- Fork at the upper end of a telescopic steering shaft, fixed for good to the inner shaft. Positions are from the joint's centre, along the shaft.
- Inner shaft: toothed end, module 1, 20 degrees, shift 0.4, 22 places less two, 24.8 mm over the tips, from 25.5 to 36.5 mm, bevelled at 45 degrees at its 25.5 mm end. It is weldable steel. The two missing teeth must line up with one ear.
- Outer tube: 30 mm outside. Its mouth comes to 37 mm when the slide shuts, and must stop there.
- Joint: needle cups, 15.04 mm outside, from 12 to 20 mm either side. A cross 38 mm over its pins goes in first. The opposite fork's ears reach 22 mm out; the working bend is 30 degrees.
- 200 N m once, 80 N m in use.
- 50,000 a year.

A permanent, lash-free joint to the shaft decides most of this part. It is forged in weldable S355 and its bore is broached 0.02 mm tight on the teeth, with a land where the two teeth are missing. The teeth carry 200 N m at under 60 MPa. The weld only keeps the shaft in: a 45 degree countersink in the fork's root makes a V with the shaft's bevel, away from the cup seats.

Behind the fork a 44 mm flange runs to 31 mm, then a 35 mm neck to 40 mm. The neck's end is recessed 30.6 mm wide and 3 mm deep. The tube's mouth enters it and stops on its floor at 37 mm.

The two ears are up to 7.5 mm thick and 26 mm wide, with 15 mm seats, four stakes for each cup, and tips eased by 1 mm so that the cross can swing in. Their seat edges may yield locally at 200 N m.

The model, in FreeCAD:

```python
"""Shaft yoke."""

import FreeCAD as App
import Part
from FreeCAD import Vector
from math import acos, cos, pi, radians, sin, tan

EAR_R, EAR_IN, EAR_OUT, FORK_R = 11.5, 14.5, 22, 4
EASE, EASE_FROM = 1, 3  # each ear's tip is eased inside, so that the cross can swing in
CUP_D, CUP_TOP = 15, 20  # the 15 x 40 steering joint
STAKE_W, STAKE_REACH, STAKE_H, STAKE_ANGLES = 2, 0.8, 0.8, (-160, -20, 20, 160)
ROOT_MOUTH_R = 13
SHAFT_EAR, SHAFT_YOKE_ROOT, FLANGE_BACK, NECK_D, NECK_TO, NECK_ROUND = 13, 25.5, 31, 35, 40, 1.5
RECESS, RECESS_D = 3, 30.6  # in the neck, for the tube's mouth when the slide is shut
MODULE, TEETH, SHIFT, PRESSURE_ANGLE = 1, 22, 0.4, 20  # the inner shaft's teeth, which are pressed in here
FILM = 0.08
MASTER_TEETH = (5, 6)
MASTER_W = 6
MASTER_LAND = 10.6
SPLINE_BORE = 21
SEAT_TIGHT = 0.02
PITCH_R = MODULE * TEETH / 2
TIP_R = PITCH_R + (1 + SHIFT) * MODULE
GROOVE_R = TIP_R + 0.25 * MODULE + FILM

X_AXIS, Y_AXIS = Vector(1, 0, 0), Vector(0, 1, 0)


def rounded_block(x, length, width):
    """A tall block centred on x, with its upright edges rounded."""
    height = 4 * EAR_OUT
    block = Part.makeBox(length, width, height, Vector(x - length / 2, -width / 2, -height / 2))
    upright = [e for e in block.Edges if abs(e.tangentAt(e.FirstParameter).z) > 0.9]
    return block.makeFillet(FORK_R, upright)


def stake_blocks(start, height):
    """A block at each stake of both ears, from start outwards."""
    blocks = []
    for y in (-start - height, start):
        corner = Vector(CUP_D / 2 - STAKE_REACH, y, -STAKE_W / 2)
        block = Part.makeBox(2 * STAKE_REACH, height, STAKE_W, corner)
        blocks += [block.rotated(Vector(0, 0, 0), Y_AXIS, angle) for angle in STAKE_ANGLES]
    return blocks


def forked(body, root):
    """Cuts the fork and both cup seats into a body; four stakes in each ear hold the cup."""
    fork = rounded_block(0, 2 * root, 2 * EAR_IN)
    ease = rounded_block(-EASE_FROM - EAR_R, 2 * EAR_R, 2 * (EAR_IN + EASE))
    seats = Part.makeCylinder(CUP_D / 2, 3 * EAR_OUT, Vector(0, -1.5 * EAR_OUT, 0), Y_AXIS)
    yoke = body.cut(fork).cut(ease).cut(seats)

    stakes = stake_blocks(CUP_TOP, STAKE_H)
    notches = stake_blocks(CUP_TOP + STAKE_H, EAR_OUT - CUP_TOP)
    return yoke.fuse(stakes).cut(notches)


def root_mouth(root):
    """A countersink in the fork's root: the weld's bevel in the shaft yoke."""
    r = ROOT_MOUTH_R + 0.5
    profile = Part.makePolygon([
        Vector(EAR_R, 0, 0),
        Vector(EAR_R, r, 0),
        Vector(root - 0.5, r, 0),
        Vector(root + ROOT_MOUTH_R, 0, 0),
        Vector(EAR_R, 0, 0),
    ])
    return Part.Face(profile).revolve(Vector(0, 0, 0), X_AXIS, 360)


def shaft_yoke_body():
    """A round flange and neck, with two ears cut from the same cylinder."""
    neck, front, high = NECK_D / 2, SHAFT_YOKE_ROOT - 2.5, EAR_OUT + 1
    flange = Part.makeCylinder(EAR_OUT, high + FLANGE_BACK, Vector(-high, 0, 0), X_AXIS)
    body = Part.makeCylinder(
        neck, NECK_TO - FLANGE_BACK, Vector(FLANGE_BACK, 0, 0), X_AXIS
    ).fuse(flange)
    rims = [
        e for e in body.Edges
        if isinstance(e.Curve, Part.Circle) and abs(e.Curve.Radius - neck) < 0.001
    ]
    body = body.makeFillet(NECK_ROUND, rims)

    ear = Part.Ellipse(
        Vector(0, high, SHAFT_EAR), Vector(-EAR_R, high, 0), Vector(0, high, 0)
    ).toShape(0, pi)
    outline = Part.makePolygon([
        Vector(0, high, -SHAFT_EAR),
        Vector(front, high, -SHAFT_EAR),
        Vector(front + 1.5, high, -high),
        Vector(NECK_TO, high, -high),
        Vector(NECK_TO, high, high),
        Vector(front + 1.5, high, high),
        Vector(front, high, SHAFT_EAR),
        Vector(0, high, SHAFT_EAR),
    ])
    side = Part.Face(Part.Wire([ear] + outline.Edges)).extrude(Vector(0, -2 * high, 0))
    corners = [e for e in side.Edges if abs(e.CenterOfMass.x - front) < 0.1]
    return body.common(side.makeFillet(5, corners))


def polar(r, angle):
    """A point on the neck's end; the angle runs from +z towards +y."""
    return Vector(NECK_TO, r * sin(angle), r * cos(angle))


def flank(inner, outer, gap, count=3):
    """Points (radius, angle) on an involute flank of the spline, stood off by gap."""
    involute = lambda angle: tan(angle) - angle
    alpha = radians(PRESSURE_ANGLE)
    half = (pi / 2 + 2 * SHIFT * tan(alpha) + 2 * gap / MODULE / cos(alpha)) / TEETH + involute(alpha)
    radii = [inner + (outer - inner) * k / (count - 1) for k in range(count)]
    return [(r, half - involute(acos(min(1, PITCH_R * cos(alpha) / r)))) for r in radii]


def spline_section(inner, outer, gap, without=()):
    """The spline's outline, drawn groove by groove."""
    (_, root), (middle, mid), (_, tip) = flank(inner, outer, gap)
    teeth = [k for k in range(TEETH) if k not in without]
    arcs = []
    for k, following in zip(teeth, teeth[1:] + [TEETH]):
        here, there = 2 * pi * k / TEETH, 2 * pi * following / TEETH
        arcs += [
            Part.Arc(polar(inner, here - root), polar(middle, here - mid), polar(outer, here - tip)),
            Part.Arc(polar(outer, here - tip), polar(outer, here), polar(outer, here + tip)),
            Part.Arc(polar(outer, here + tip), polar(middle, here + mid), polar(inner, here + root)),
            Part.Arc(
                polar(inner, here + root),
                polar(inner, (here + there) / 2),
                polar(inner, there - root),
            ),
        ]
    return Part.Wire([arc.toShape() for arc in arcs])


def splined_bore(gap):
    """What the broach takes out. A flat land stands in place of the master teeth's grooves."""
    section = spline_section(SPLINE_BORE / 2, GROOVE_R, gap, MASTER_TEETH)
    bore = Part.Face(section).extrude(Vector(-NECK_TO, 0, 0))
    land = Part.makeBox(NECK_TO, MASTER_LAND, MASTER_W + 2, Vector(0, 0, -(MASTER_W + 2) / 2))
    return bore.fuse(land)


recess = Part.makeCylinder(RECESS_D / 2, RECESS, Vector(NECK_TO - RECESS, 0, 0), X_AXIS)

result = (
    forked(shaft_yoke_body(), SHAFT_YOKE_ROOT)
    .cut(recess)
    .cut(splined_bore(-SEAT_TIGHT / 2))
    .cut(root_mouth(SHAFT_YOKE_ROOT))
    .removeSplitter()
)
Part.show(result)
```
